One pipe must feed boiler water from the lower drum to the 41 upright tubes of a furnace end wall, at up to 47.5 bar and 262 °C. The drum's axis is the datum; its bore is 900 mm and its wall 45 mm. The feed pipe leaves square to that axis and falls 3° toward the front. The tubes are 88.9 mm in diameter and stand 152 mm apart, the nearest 992.5 mm and the farthest 7,072.5 mm level from the datum; the cladding is at 7,450 mm. In the drum, the next tube hole, of 89.4 mm, is centred 186.5 mm along the drum from the pipe's axis and 6° higher round it. A drain neck of 76 mm enters from the outer side. Twelve are made a year.

Standard pipe of 219 × 16 mm in P355 is sawn to 6,920 mm and drilled. Its holes lean 3° from square, so the tubes stand upright on a falling header.

Plain hoop stress is 4.75 × 101.5 / 16 = 30 MPa. Between tube holes 63 of every 152 mm remains, which raises it to 73 MPa. A thinner wall would hold that, but only 38 mm of drum is left beside the next hole. The pipe therefore runs through the drum wall and 20 mm into the bore, where its own wall replaces lost metal.

The far end stops about 270 mm past the last tube, with room for a cap.

Two limits remain. The bore is only 14% of the tubes' combined area, so circulation must be tested. The drain sits at the height of the axis, 670 mm short of the low end, so some water stays behind.

CAD program (FreeCAD, mm):

```python
"""Left lower header. Along Z from the drum's axis, with Y up. side: -1 at the left end, 1 at the right."""

import FreeCAD as App
import Part
from FreeCAD import Vector
from math import cos, radians, sin

DRUM_Y = 7450
WALL_TUBE = (88.9, 5)
TUBE_R = WALL_TUBE[0] / 2
CROWN = 181  # from the back of the cladding to the tubes' crowns
WALL = CROWN + TUBE_R
SLOPE = 3  # of floor, roof and end headers
DRUM_INNER = 450
STUB_PROUD = 10
PITCH = 152
WELD_GAP = 0.1
END_Y = [WALL + k * PITCH for k in range(1, 42)]
HEADER_RUN = 7350
END_HEADER = (219, 16)  # welded right through the drum's wall, they reinforce it beside the first tube seat
NIPPLE_D = 76
DRAIN_RUNS = (6680,)


def ray(angle):
    return Vector(0, sin(radians(angle)), cos(radians(angle)))


def pipe(size, length, base):
    d, wall = size
    outer = Part.makeCylinder(d / 2, length, base)
    return outer.cut(Part.makeCylinder(d / 2 - wall, length, base))


side = -1
size = END_HEADER
start = DRUM_INNER - 2 * STUB_PROUD
end = HEADER_RUN
holes = [
    ([(DRUM_Y - y) / cos(radians(SLOPE)) for y in END_Y], ray(90 + SLOPE), WALL_TUBE[0]),
    (DRAIN_RUNS, Vector(side, 0, 0), NIPPLE_D),
]

part = pipe(size, end - start, Vector(0, 0, start))
for places, way, d in holes:
    for z in places:
        part = part.cut(Part.makeCylinder(d / 2 + WELD_GAP, size[0], Vector(0, 0, z), way))

result = part
Part.show(result)
```
